- Holds the proximity sensor that counts the steps of an ampoule machine's star wheel.
- Sensor: M8 x 1 thread, 50 mm long, with a 4 mm lock nut. It points level at the rim of a 98 mm hub, and its face stands 1 mm off the rim.
- The rim's flags are 7 mm holes, centred 8 mm above the upper face of a 1.5 mm sheet lid. The block stands on that lid.
- The lid has a 102 mm opening round the hub. It may be drilled for the block, and screws can enter only from below.
- Free height above the lid: 40 mm.
- Load: the sensor's 15 g and the pull of its lead. Some grease is about.
- 20 a year.

The sensor's axis must lie 8 mm above the lid and its gap must be adjustable. A plain block with a threaded hole does both: the sensor is screwed in until the gap is 1 mm, then locked with its nut.

I saw the block from 6061 flat bar, 12 x 30 x 16 mm. With the hole at half of the 16 mm height, the block fits either way up. The 12 mm thickness gives the M8 x 1 thread twelve turns, enough to keep a 50 mm sensor straight.

Two M4 threads run right through the height, 10 mm to either side of the sensor, and take screws from under the lid. That leaves 4 mm of metal between each screw and the sensor's hole. Sawing, drilling and tapping in a jig are all it needs.

CAD program (build123d, mm):

```python
"""Sensor block."""

from build123d import *

SHEET = 2
PLATE_T = 12
UNDER = -SHEET - PLATE_T
FLAG_Z = -46
WHEEL_BLOCK_T = 12
WHEEL_BLOCK_SCREWS = (-10, 10)
PAN_T = 1.5
UPPER_POST = 40
PAN_LID_Z = UNDER - UPPER_POST - PAN_T
X = Vector(1, 0, 0)
Z = Vector(0, 0, 1)
DOWN = (Align.CENTER, Align.CENTER, Align.MAX)
CUT = Mode.SUBTRACT


def holes(spots, out, d, depth, lead=0, point=False):
    """Holes that enter at the spots, in a face that looks along out."""
    with Locations(*[Plane(spot, z_dir=out) for spot in spots]):
        Cylinder(d / 2, depth, align=DOWN, mode=CUT)
        if lead:
            Cone(d / 2, d / 2 + lead, lead, align=DOWN, mode=CUT)
        if point:
            with Locations((0, 0, -depth)):
                Cone(0, d / 2, 0.3 * d, align=DOWN, mode=CUT)


def block(x0, x1, y0, y1, z0, z1, mode=Mode.ADD):
    with Locations(((x0 + x1) / 2, (y0 + y1) / 2, (z0 + z1) / 2)):
        Box(abs(x1 - x0), abs(y1 - y0), abs(z1 - z0), mode=mode)


high = FLAG_Z - PAN_LID_Z - PAN_T
with BuildPart() as body:
    block(-WHEEL_BLOCK_T / 2, WHEEL_BLOCK_T / 2, -15, 15, 0, 2 * high)
    holes([(WHEEL_BLOCK_T / 2, 0, high)], X, 8, WHEEL_BLOCK_T)  # M8 x 1
    holes([(0, y, 0) for y in WHEEL_BLOCK_SCREWS], -Z, 4, 2 * high)

result = body.part
```
